- Collects the protective earths of a 415 V cabinet whose phase bars have 400 mm² of copper.
- Datum: x from the cabinet's middle, along a 50 mm high steel rail with a bare front face.
- The rail has M6 threads at x = -100 and 375 mm, and 12 mm clearance holes at x = -205 and -150 mm, all on its middle line.
- At x = -150 mm the supply's earth arrives by a copper bar 40 mm wide, on an M10 bolt.
- At x = -205 mm: a 70 mm² lead, M10.
- At x = 220, 260 and 300 mm: wires of up to 6 mm², M6.
- Nothing can be reached behind the rail.
- Carries fault current only. 60 a year.

With phases of 400 mm², half that section is the usual least for the earth. I use 40 x 10 mm copper, the same size as the phases. At the M10 holes 300 mm² remains, still well over 200.

Nobody can hold a nut behind the rail, so every connection is threaded into the bar itself: two M10 and three M6. The 10 mm thickness gives an M10 bolt one diameter of thread, and a long bolt runs on into the rail's clearance hole. Two plain 6.6 mm holes take the screws that pull the bar onto bare steel, which bonds the frame as well.

It is 620 mm long, from x = -230 to 390 mm, just past the outermost connections. Sawn from flat bar, drilled and tapped.

CAD program (CadQuery, mm):

```python
"""Earth bar. Its origin is in the middle of its back, at x = 80 from the cabinet's middle; z points away from the rail."""

import cadquery as cq

BAR_T = 10
AC_W = 40
EARTH_BAR_X, EARTH_BAR_L, EARTH_BAR_SCREWS, EARTH_RISER_X, EARTH_LEAD_X = 80, 620, [(-180, 0), (295, 0)], -150, -205

EARTH_TERMINALS = [(x, 0) for x in (140, 180, 220)]

result = (
    cq.Workplane("XY")
    .rect(EARTH_BAR_L, AC_W)
    .extrude(BAR_T)
    .faces(">Z")
    .workplane(origin=(0, 0, BAR_T))
    .pushPoints(EARTH_BAR_SCREWS)
    .hole(6.6)
    .pushPoints(EARTH_TERMINALS)
    .hole(6)  # M6
    .pushPoints([(x - EARTH_BAR_X, 0) for x in (EARTH_RISER_X, EARTH_LEAD_X)])
    .hole(10)  # M10
)
```
